Third compound gear of a servo. It turns freely on the output's own spindle, between a bush and the output gear. Heights from the bush's end face, z 0.

- Spindle: 1.74 mm, ground, with a 0.2 mm root radius where it meets the output gear at z 2.1. It arrives from above after this gear is in place.
- Bush: its neck, 2.36 mm across, ends at z 0 and has to hold the gear roughly central until then.
- Driven by: 13 teeth, module 0.15, 25°, shift 0.55, tip 2.38 mm, z −0.5 to 0.6; reduction 44:13.
- Drives: 32 teeth, module 0.18, 25°, tip 5.99 mm, z 0.6 to 1.9; reduction 2:1.
- Both at 4.35 mm centres. Another wheel passes below z −0.5.
- Housing bore: 7.1 mm.
- About 0.14 N m at stall; 840 rpm; greased. Thrust passes from output gear to bush.
- 5,000 a year.

This gear is also a spacer: it carries the output gear's thrust down to the bush, so its height from z 0 to 2.1 is set by those two faces.

The wheel hangs lower, from z −0.3 to 0.4, to meet its pinion. A counterbore 2.45 mm across and 0.3 mm deep lets it drop over the bush's neck. That same counterbore pilots the gear while the spindle is still missing.

The 44-tooth wheel is 6.91 mm over the tips, 0.1 mm clear of the housing. The 16-tooth pinion, shifted by 0.4, keeps a 0.44 mm rim over the 1.75 mm bore. At the top, a 0.2 mm chamfer leads the spindle in and makes room for its root radius.

16MnCr5 takes the case hardening that the teeth need at 0.14 N m. The piece is moulded from powder as one, because wheel and pinion touch and leave no run-out for a hob. The bore is reamed.

CAD program (build123d, mm):

```python
"""Third gear; z = 0 on the wheel's underside, 0.3 mm below the bush's end face."""

import math
from collections import namedtuple
from build123d import *

UPPER_SEAM = 13.8
MOTOR_AT = (8.1, 1.0)
TIP_CLEARANCE, ROOT_ROUND, FULL_ROUND = 0.2, 0.3, 0.5  # in modules; the second wheel's wide gaps take the full round
Mesh = namedtuple("Mesh", "module pressure pinion wheel shift pinion_d wheel_d face backlash wheel_round", defaults=[ROOT_ROUND])
MESHES = [
    Mesh(0.12, 20, 9, 34, 0.62, 1.42, 4.2, 0.4, 0.03),  # motor pinion to first gear
    Mesh(0.12, 20, 10, 51, 0.55, 1.54, 6.22, 0.45, 0.025, FULL_ROUND),  # first gear to second
    Mesh(0.15, 25, 13, 44, 0.55, 2.38, 6.91, 0.7, 0.02),  # second gear to third
    Mesh(0.18, 25, 16, 32, 0.4, 3.38, 5.99, 1.3, 0.015),  # third gear to fourth
    Mesh(0.2, 25, 12, 30, 0.5, 2.96, 6.52, 3.0, 0.01),  # fourth gear to output
]
HUB_H, HUB_WALL, WHEEL_GAP = 0.1, 0.35, 0.2
END_PLAY = 0.06
RUN_PLAY = 0.02
CLOSE_PLAY = 0.01
MAIN_PIN_REACH, MAIN_PIN_TURN = 4.35, -4  # from the output axis, turned away from the motor
MAIN_PIN_D = 1.0
SHORT_PIN_D = 0.5
OUTPUT_AT = (0.0, 0.0)
MAIN_PIN_AT = (MAIN_PIN_REACH * math.cos(math.radians(MAIN_PIN_TURN)), MAIN_PIN_REACH * math.sin(math.radians(MAIN_PIN_TURN)))
CENTRES = [mesh.module * (mesh.pinion + mesh.wheel) / 2 for mesh in MESHES[:2]] + [MAIN_PIN_REACH] * 3
LEVELS = [UPPER_SEAM + sum(mesh.face + WHEEL_GAP for mesh in MESHES[1:k]) for k in range(1, len(MESHES))]
WHEEL_FOOT = [LEVELS[1], *LEVELS]
WHEEL_TOP = [foot + mesh.face for foot, mesh in zip(WHEEL_FOOT, MESHES)]


def meeting_point(a, from_a, b, from_b):
    """The point at these distances from a and b, to the right of the line from a to b."""
    span = math.dist(a, b)
    angle = math.atan2(b[1] - a[1], b[0] - a[0]) - math.acos((from_a**2 + span**2 - from_b**2) / (2 * from_a * span))
    return (a[0] + from_a * math.cos(angle), a[1] + from_a * math.sin(angle))


SHORT_PIN_AT = meeting_point(MAIN_PIN_AT, CENTRES[1], MOTOR_AT, CENTRES[0])
AXES = [MOTOR_AT, SHORT_PIN_AT, MAIN_PIN_AT, OUTPUT_AT, MAIN_PIN_AT, OUTPUT_AT]
SPINDLE_BORE = 1.75
SPINDLE_ROOT_R = 0.2
PILOT_D, PILOT_DEPTH = 2.45, 0.3  # the third gear sits over the bush's neck before the spindle comes
ROOM_CEILING = 15.1
SECOND_FLOOR = WHEEL_FOOT[1] - HUB_H
GEARS = [
    (UPPER_SEAM, ROOM_CEILING - END_PLAY, SHORT_PIN_D + RUN_PLAY, 0.1),
    (SECOND_FLOOR, WHEEL_FOOT[3], MAIN_PIN_D + RUN_PLAY, 0.15),
    (WHEEL_FOOT[2], WHEEL_FOOT[4], SPINDLE_BORE, SPINDLE_ROOT_R),
    (WHEEL_FOOT[3], WHEEL_TOP[4], MAIN_PIN_D + CLOSE_PLAY, 0.15),
]
THIN_LEAD_IN = 0.15
ON_FOOT = (Align.CENTER, Align.CENTER, Align.MIN)
FROM_BELOW = Location((0, 0, 0), (180, 0, 0))


def level(z):
    return Plane.XY.offset(z)


def involute(angle):
    return math.tan(angle) - angle


def teeth(mesh, count, shift, tip_r, root_r, root_round=ROOT_ROUND):
    """An involute spur gear with round roots and a tooth on +X."""
    pressure, pitch_r = math.radians(mesh.pressure), mesh.module * count / 2
    base_r = pitch_r * math.cos(pressure)
    thickness = mesh.module * (math.pi / 2 + 2 * shift * math.tan(pressure)) - mesh.backlash / 2

    def flank(r, tooth, side):
        half = thickness / (2 * pitch_r) + involute(pressure) - involute(math.acos(min(1, base_r / r)))
        angle = 2 * math.pi * tooth / count + side * half
        return Vector(r * math.cos(angle), r * math.sin(angle))

    start_r = max(base_r, root_r + root_round * mesh.module)
    radii = [start_r + (tip_r - start_r) * share for share in (0, 0.1, 0.3, 0.6, 1)]
    edges = []
    for k in range(count):
        edges.append(Edge.make_spline([flank(r, k, -1) for r in radii]))
        edges.append(Edge.make_line(flank(tip_r, k, -1), flank(tip_r, k, 1)))
        edges.append(Edge.make_spline([flank(r, k, 1) for r in radii[::-1]]))
        edges.append(Edge.make_three_point_arc(flank(start_r, k, 1), flank(root_r, k + 0.5, 0), flank(start_r, k + 1, -1)))
    outline = Face(Wire(edges))
    return outline if outline.normal_at().Z > 0 else -outline


def pinion_teeth(k):
    mesh = MESHES[k]
    return teeth(mesh, mesh.pinion, mesh.shift, mesh.pinion_d / 2, CENTRES[k] - mesh.wheel_d / 2 - TIP_CLEARANCE * mesh.module)


def wheel_teeth(k):
    """The wheel's shift takes up what the pinion's leaves of the centre distance."""
    mesh = MESHES[k]
    pressure, mean_count = math.radians(mesh.pressure), (mesh.pinion + mesh.wheel) / 2
    working = math.acos(mesh.module * mean_count * math.cos(pressure) / CENTRES[k])
    shift = (involute(working) - involute(pressure)) * mean_count / math.tan(pressure) - mesh.shift
    return teeth(mesh, mesh.wheel, shift, mesh.wheel_d / 2, CENTRES[k] - mesh.pinion_d / 2 - TIP_CLEARANCE * mesh.module, mesh.wheel_round)


def bore_mouth(k):
    """Where a gear's bore has its lead-in: a pin enters from below, the output's spindle from above."""
    foot, top, _, _ = GEARS[k]
    return Location((0, 0, top - foot)) if AXES[k + 1] == OUTPUT_AT else FROM_BELOW


k = 2
bored = True

foot, top, bore, lead_in = GEARS[k]
wheel_foot, wheel_top = WHEEL_FOOT[k] - foot, WHEEL_TOP[k] - foot
with BuildPart() as gear:
    with BuildSketch(level(wheel_foot)):
        add(wheel_teeth(k))
    extrude(amount=MESHES[k].face)
    pinion_below = WHEEL_FOOT[k + 1] < WHEEL_FOOT[k]
    with BuildSketch(level(0 if pinion_below else wheel_top)):
        add(pinion_teeth(k + 1))
    extrude(amount=wheel_foot if pinion_below else top - WHEEL_TOP[k])
    if wheel_foot:
        with Locations((0, 0, wheel_top if pinion_below else 0)):
            Cylinder(bore / 2 + HUB_WALL, top - WHEEL_TOP[k] if pinion_below else wheel_foot, align=ON_FOOT)
    if AXES[k + 1] == OUTPUT_AT:
        Cylinder(PILOT_D / 2, PILOT_DEPTH, align=ON_FOOT, mode=Mode.SUBTRACT)
        Cone(PILOT_D / 2 + THIN_LEAD_IN, PILOT_D / 2, THIN_LEAD_IN, align=ON_FOOT, mode=Mode.SUBTRACT)
    if bored:
        with Locations(bore_mouth(k)):
            CounterSinkHole(bore / 2, bore / 2 + lead_in, counter_sink_angle=90)

result = gear.part
```
